An air cylinder's end covers are held by M6 tie rods at 2.9 kN each, and this nut both anchors a rod and gives the customer an M6 mounting thread in the cover's face. It sits wholly inside a blind hole in die-cast aluminium, 24 mm deep, narrowing from 11 mm at the mouth to 10 mm at the floor with a 0.5 mm corner radius, where the rod comes through a 6.3 mm hole and reaches 7 mm into the nut. The mounting screw enters from outside to 16 mm below the face, the nut can be held or turned only through the hole's mouth, and we use 40,000 a year indoors.

No spanner fits round a nut in an 11 mm hole, so the drive has to be inside it. At 40,000 a year the nut is cold formed from C10C, pierced, tapped and zinc plated.

It is a sleeve 9.6 mm across and 23 mm long, ending 1 mm below the cover's face. The outer end has a hexagon socket, 6.1 mm across flats and 4 mm deep. It takes a 6 mm key, and the M6 mounting screw passes through it afterwards. Below the socket 19 mm of thread remains: the tie rod uses the inner 7 mm, and a screw at 16 mm depth gets 11 mm.

The chamfer at the inner end is 0.5 mm, which clears the corner radius at the hole's floor wherever the nut sits. The outer end's 0.3 mm would clear it only while the nut is dead centre, for the flat there is 9.0 mm across, no wider than the seat would be. The rod has 0.15 mm of play to each side in its 6.3 mm hole, and that far off centre the nut's edge would ride 0.02 mm up the radius and seat askew. The seat is a ring of 8.6 by 6.3 mm, which presses on the aluminium with 2,900 / 26.9 = 108 MPa, below the 160 MPa or so at which die-cast aluminium yields. The wall outside the thread is 1.8 mm, and 1.3 mm at the socket's corners.

The part in build123d (millimetres):

```python
"""Tie rod nut. The tie rod takes the inner end of its thread, a mounting screw the outer end.

The inner end, which seats on the hole's floor, is at z = 0; +z points out toward the cover's face.
"""

from build123d import *

EDGE = 0.3  # small chamfers
SEAT_EDGE = 0.5  # clears the corner radius at the hole's floor, even with the nut off centre
TIE_HOLE_D = 6.3
TIE_THREAD = 6
TIE_NUT_D, TIE_NUT_KEY = 9.6, 6.1
TIE_NUT_L, TIE_NUT_KEY_DEPTH = 23, 4


def half_section(*points):
    """Half of a round piece's section, from (diameter, z) corners."""
    with BuildSketch(Plane.XZ) as section:
        with BuildLine():
            Polyline([(d / 2, z) for d, z in points], close=True)
        make_face()
    return section.sketch


def disc(d, start, end, mode=Mode.ADD):
    """A round step on the z axis of the piece in hand."""
    revolve(half_section((0, start), (d, start), (d, end), (0, end)), Axis.Z, mode=mode)


def bore(d, start, end):
    disc(d, start, end, Mode.SUBTRACT)


def rims(builder, d, *levels, axis=Axis.Z):
    """The round edges of diameter d at these levels along an axis."""
    return [edge for edge in builder.edges().filter_by(GeomType.CIRCLE)
            if abs(2 * edge.radius - d) < 1e-3 and any(abs(edge.arc_center.dot(axis.direction) - level) < 1e-3 for level in levels)]


def hexagon(across_flats, z):
    with BuildSketch(Plane.XY.offset(z)) as outline:
        RegularPolygon(across_flats / 2, 6, major_radius=False)
    return outline.sketch


with BuildPart() as nut:
    disc(TIE_NUT_D, 0, TIE_NUT_L)
    chamfer(rims(nut, TIE_NUT_D, 0), SEAT_EDGE)
    chamfer(rims(nut, TIE_NUT_D, TIE_NUT_L), EDGE)
    bore(TIE_THREAD, 0, TIE_NUT_L)
    chamfer(rims(nut, TIE_THREAD, 0), (TIE_HOLE_D - TIE_THREAD) / 2)
    extrude(hexagon(TIE_NUT_KEY, TIE_NUT_L), -TIE_NUT_KEY_DEPTH, mode=Mode.SUBTRACT)

result = nut.part
```
